- Needed: a latch that keeps a CAT40 tool in a claw open toward +y, on a swinging arm.
- Origin: arm's axis, at the height of the holder's groove; x outward. Tool axis at x 250, y 0.
- Holder: 63.55 mm flange, groove 6.8 mm wide at the rim; arrives from +y on a 250 mm arc. The spindle nose is 11.1 mm above.
- Arm: bore along x at y 19, 16 mm from the arm's end at x 206 to x 85, then 12 mm to x 42.
- Spring: 12.4 mm inside, 15.6 outside, 60 long, seated at x 85; 50 to 65 N with a tool held.
- Stop screw: 5.5 mm point from below at x 170, ending 4.3 mm under the axis.
- Locking pin, vertical at x 47: its 6.9 mm stem must let the latch move, its rising 9.6 to 11.9 mm cone must block it.
- Tool's push: 82 N toward +y.
- Coolant, chips. 600 a year.

The arriving flange first touches about 10 mm off the plunger's axis, so the cone starts from a 25 mm head. A plain 16 mm body would be struck on its edge. At 49° a side, more of the push goes along the bore than across it.

The flange's widest place drives the plunger back about 9.5 mm. A slot 15.5 mm long over the 5.5 mm stop point allows 10 mm, and also keeps the plunger from turning. That matters for two features. A flat on the head, 10 mm above the axis, passes under the spindle nose, which a full head would hit. And a fork in the tail, 7.4 mm wide, lets the locking pin's stem through but not its cone.

The pin is needed because 82 N on the flange's slope becomes 82 × 27.5 / 16 = 140 N along the plunger, more than the spring gives.

The spring sits on the 11.8 mm tail and pushes on the body's shoulder. The piece is turned from 42CrMo4, hardened and ground to slide.

CAD program (build123d, mm):

```python
"""Plunger, drawn on its own axis: z is the arm's x, from the arm's axis outward; x = y = 0 is the bore's middle, at the arm's y 19; -x is up, toward the spindle nose."""

from build123d import *

RIDGE_Z = -10
PLUNGER_D = 16
STEM_D = 12
PLUNGER_HEAD = 25
PLUNGER_STROKE = 10
PLUNGER_TAIL, SPRING_X, STOP_X, HEAD_X, TIP_X = 54, (85, 145), 170, 218, 229.5
FORK = (7.4, 7)
STOP_DOG = (5.5, 4)
PLUNGER = [(STEM_D / 2 - 0.6, PLUNGER_TAIL), (STEM_D / 2 - 0.1, PLUNGER_TAIL + 0.5), (STEM_D / 2 - 0.1, SPRING_X[1]), (PLUNGER_D / 2 - 0.06, SPRING_X[1]), (PLUNGER_D / 2 - 0.06, HEAD_X),
           (PLUNGER_HEAD / 2, HEAD_X), (PLUNGER_HEAD / 2, HEAD_X + 1), (1, TIP_X - 0.5)]  # radius, z


def revolved(points):
    with BuildPart() as body:
        with BuildSketch(Plane.XZ):
            Polygon(*points, align=None)
        revolve(axis=Axis.Z)
    return body.part


def solid_of(points):
    return revolved([(0, points[0][1]), *points, (0, points[-1][1])])


RIGHT = Rot(0, 90, 0)


def make_key(wide, high, long):
    with BuildPart() as key:
        with BuildSketch():
            SlotOverall(long, wide)
        extrude(amount=high)
    return key.part


STOP_SLOT, STOP_SLOT_SIZE = Pos(3.5, 0, STOP_X + PLUNGER_STROKE / 2) * RIGHT, (STOP_DOG[0] + 0.2, 10, STOP_DOG[0] + PLUNGER_STROKE)

with BuildPart() as plunger:
    add(solid_of(PLUNGER))
    add(STOP_SLOT * make_key(*STOP_SLOT_SIZE), mode=Mode.SUBTRACT)
    with Locations((0, 0, PLUNGER_TAIL)):  # the fork passes the safety pin's stem, but not its cone
        Box(20, FORK[0], 2 * FORK[1], mode=Mode.SUBTRACT)
    with Locations((RIDGE_Z, 0, HEAD_X)):  # flat, flush with the arm, that clears the spindle's nose
        Box(10, PLUNGER_HEAD, 20, align=(Align.MAX, Align.CENTER, Align.CENTER), mode=Mode.SUBTRACT)

result = plunger.part
```
